The fingers of a robot's gripper stay parallel because each hangs on a parallelogram, and this is its undriven bar. It joins two stainless pins of 7.94 mm, 160 mm apart to match the driven bar, and swings 40° on them. Between washer and circlip there is 6.7 mm of room along the pin, and the driven bar beside it comes within 14 mm of the line between the pins. A hard grip pulls or pushes each bar with about 750 N, in dust and rain and without regular oiling. Annual quantity: 160.

The load runs straight from pin to pin, so the shape is a plain bar with round ends, milled from 6.35 mm plate. That thickness leaves about 0.3 mm of play between washer and circlip.

It is 18 mm wide, 9 mm to each side of the pin line, and so clears the driven bar by 5 mm. Beside each hole, 8 × 6.35 mm of metal carries the 750 N at 15 MPa.

Strength is therefore no issue, but wear is. In bare 8 mm holes the pressure is 750 / (8 × 6.35) = 15 MPa, which is low, but 7075, though harder than 6061, is no bearing metal: unoiled, with grit and water in the joint, it scores and corrodes against the stainless pins. Both holes are therefore 10 mm, for pressed-in bronze bushes 8 × 10 × 6 with a PTFE lining, which need no oil and carry 750 / (8 × 6) = 16 MPa with ease. They are 0.35 mm shorter than the plate is thick, and so stay within its faces. Both holes are reamed in one setting, because any error in their 160 mm spacing would tilt the finger.

CAD program (build123d, mm):

```python
"""Guide link."""

from math import acos, atan2, cos, degrees, dist, radians, sin
from build123d import *

LINK = 160
LINK_THICK = 6.35
WAY = {sign + axis: Vector(*[(k == i) * (1 if sign == "+" else -1) for k in range(3)]) for i, axis in enumerate("xyz") for sign in "+-"}
DOWN = (Align.CENTER, Align.CENTER, Align.MAX)


def polar(r, angle, centre=(0, 0)):
    return centre[0] + r * cos(radians(angle)), centre[1] + r * sin(radians(angle))


def spots(face, level, points):
    """Places on a face such as "+z", their z pointing out of it. Points give the other two coordinates in the order x, y, z."""
    k = "xyz".index(face[1])
    return [Location(Plane((*p[:k], level, *p[k:]), z_dir=WAY[face])) for p in points]


def across(axis, level):
    """The sketch plane square to an axis, with the coordinates of spots()."""
    return {"x": Plane.YZ.offset(level), "y": Plane.XZ.offset(-level), "z": Plane.XY.offset(level)}[axis]


def tangent_angle(a, b):
    """The direction, from their centres, in which the outer tangent touches circles a and b (x, y, r); r is negative on the tangent's other side."""
    return degrees(atan2(b[1] - a[1], b[0] - a[0]) - acos((a[2] - b[2]) / dist(a[:2], b[:2])))


def band(circles, offset=0):
    """The face inside a cord that runs anticlockwise round circles (x, y, r); a negative r presses on it from outside, and r = 0 is a corner."""
    angles = [tangent_angle(a, b) for a, b in zip(circles, [*circles[1:], circles[0]])]
    edges = []
    for k, (x, y, r) in enumerate(circles):
        wrap = (angles[k] - angles[k - 1]) % 360 - 360 * (r < 0)
        arc = [polar(r + offset, angles[k - 1] + wrap * t, (x, y)) for t in (0, 0.5, 1)]
        if abs(r + offset) > 0 and 0.01 < abs(wrap) < 359.99:
            edges.append(Edge.make_three_point_arc(*arc))
        after = circles[(k + 1) % len(circles)]
        edges.append(Edge.make_line(arc[2], polar(after[2] + offset, angles[k], after[:2])))
    return Face(Wire(edges))


def slot(a, b, width):
    return band([(*a, width / 2), (*b, width / 2)])


def pad(sketch, axis, start, end, mode=Mode.ADD):
    """Extrudes a sketch along an axis from start to end."""
    extrude(across(axis, start) * sketch, amount=abs(end - start), dir=WAY[("+" if end > start else "-") + axis], mode=mode)


def holes(face, level, points, d, depth):
    """Plain holes, reamed and not tapped."""
    with Locations(*spots(face, level, points)):
        Cylinder(d / 2, depth, align=DOWN, mode=Mode.SUBTRACT)


with BuildPart() as part:
    pad(slot((0, 0), (LINK, 0), 18), "z", 0, LINK_THICK)
    holes("+z", LINK_THICK, [(0, 0), (LINK, 0)], 10, LINK_THICK)  # H7, for pressed-in bushes 8 x 10 x 6

result = part.part
```
